This spindle carries a glass code disc, 46 mm across with a 10 mm bore and 1 mm thick, in a motor encoder made 20,000 times a year. Heights are from the encoder's mounting face: two 8 × 16 × 5 bearings stand at 1 to 6 and 12 to 17, with a spring between that pushes their outer rings apart with 12 N; the disc rests at 20 and is centred by hand while the spindle turns, and a sensor board at 23.2 reads a 6 × 3 mm magnet in the spindle's end to count turns. At the other end, a coupling takes a tang 3 mm wide and 3.5 mm long, 0.75 mm off the axis, with its tip at −4.7.

The disc must run true and the magnet's field must reach the board. I turn the spindle from 303 stainless, which cuts freely and hardly draws the field away, and then grind the bearing journal.

The journal is 8.006 mm for a light press fit. A collar 10.4 mm across stops the upper bearing and touches only its inner ring. A groove for an E-clip lies just below the lower bearing, so collar and clip take the spring's 12 N.

Above the collar a 20 mm flange supports the disc at 20 mm. The pilot through the disc is 9.8 mm across. Its 0.1 mm of room all round lets the tracks be centred on the true axis of rotation before the disc is bonded.

The pilot's end has a seat 2.5 mm deep for the magnet, which then stands 1.2 mm below the board. The tang is milled off the axis, as the coupling asks.

The model, in build123d:

```python
"""Encoder spindle."""

from build123d import *

FRAME_AT = 17
FRAME_L = 50
BRACKET_L = 27.5
HOUSING_L = 29
SEAT_H = 5
BRACKET_AT = FRAME_AT + FRAME_L
HOUSING_AT = BRACKET_AT + BRACKET_L
HOUSING_END_AT = HOUSING_AT + HOUSING_L
BASE_AT = HOUSING_END_AT + SEAT_H
SPINDLE_BEARING = (8, 16, 5)
TAIL_AT = 108.5
BASE_SHOULDER_Z = 1
PRELOAD_L = 6
BASE_HUB_H = BASE_SHOULDER_Z + 2 * SPINDLE_BEARING[2] + PRELOAD_L
DISC_BORE = 10
DISC_T = 1
SPINDLE_FLANGE_D = 20
SPINDLE_GRIP = 0.006
DISC_SHIFT = 0.1  # room to centre the disc's tracks on the running spindle
DISC_Z = BASE_HUB_H + 3
TURN_MAGNET, TURN_MAGNET_SUNK = (6, 3), 2.5  # two latches on the board count its turns on the battery
SPINDLE_TANG = 3
TANG_L = 3.5
TANG_OFFSET = 0.75
COUPLING_WALL = 1.5
COUPLING_H = 10
COUPLING_FLOAT = 0.4
COUPLING_AT = TAIL_AT - TANG_L + COUPLING_FLOAT + COUPLING_H
SPINDLE_TIP_AT = COUPLING_AT + COUPLING_WALL + COUPLING_H + COUPLING_FLOAT - TANG_L
ON_FLOOR = (Align.CENTER, Align.CENTER, Align.MIN)
HANGING = (Align.CENTER, Align.CENTER, Align.MAX)


def outline(*corners, plane=Plane.XY):
    """A closed sketch through corners; a third number rounds that corner."""
    clockwise = sum(a[0] * b[1] - a[1] * b[0] for a, b in zip(corners, corners[1:] + corners[:1])) < 0
    with BuildSketch() as sketch:
        with BuildLine():
            Polyline(*[c[:2] for c in corners[::-1 if clockwise else 1]], close=True)
        make_face()
        for corner in (c for c in corners if len(c) > 2):
            fillet(sketch.vertices().sort_by_distance((*corner[:2], 0))[0], corner[2])
    return plane * sketch.face()


def section(*corners):
    """A half section in radius and z, to revolve."""
    return outline(*corners, plane=Plane.XZ)


def ring_section(bore, outside, z0, z1, edge=0):
    a, b = bore / 2, outside / 2
    if not edge:
        return section((a, z0), (b, z0), (b, z1), (a, z1))
    return section((a + edge, z0), (b - edge, z0), (b, z0 + edge), (b, z1 - edge), (b - edge, z1), (a + edge, z1), (a, z1 - edge), (a, z0 + edge))


SPINDLE_TIP_Z = SPINDLE_TIP_AT - BASE_AT
SPINDLE_END_Z, DISC_PILOT_R, MAGNET_SEAT_D = DISC_Z + DISC_T + 0.5, DISC_BORE / 2 - DISC_SHIFT, TURN_MAGNET[0] + 0.05
SPINDLE_R = (SPINDLE_BEARING[0] + SPINDLE_GRIP) / 2
SPINDLE_FRONT = [(SPINDLE_R - 0.4, SPINDLE_TIP_Z), (SPINDLE_R, SPINDLE_TIP_Z + 0.4), (SPINDLE_R, BASE_HUB_H), (5.2, BASE_HUB_H), (5.2, BASE_HUB_H + 1), (SPINDLE_FLANGE_D / 2, BASE_HUB_H + 1)]
SPINDLE_REAR = [(DISC_PILOT_R - 0.3, SPINDLE_END_Z), (DISC_PILOT_R, SPINDLE_END_Z - 0.3), (DISC_PILOT_R, DISC_Z), (SPINDLE_FLANGE_D / 2, DISC_Z)]
E_CLIP = (6, 12, 0.7)  # DIN 6799 groove, outside and thickness

with BuildPart() as spindle:
    revolve(section((0, SPINDLE_TIP_Z), *SPINDLE_FRONT, *SPINDLE_REAR[::-1], (0, SPINDLE_END_Z)), Axis.Z)
    with Locations((0, 0, SPINDLE_END_Z)):
        Cylinder(MAGNET_SEAT_D / 2, TURN_MAGNET_SUNK, align=HANGING, mode=Mode.SUBTRACT)
    revolve(ring_section(E_CLIP[0], E_CLIP[1], BASE_SHOULDER_Z - E_CLIP[2] - 0.05, BASE_SHOULDER_Z), Axis.Z, mode=Mode.SUBTRACT)
    with Locations([(0, TANG_OFFSET + side * (SPINDLE_TANG / 2 + 5), SPINDLE_TIP_Z) for side in (1, -1)]):
        Box(20, 10, TANG_L, align=ON_FLOOR, mode=Mode.SUBTRACT)

result = spindle.part
```
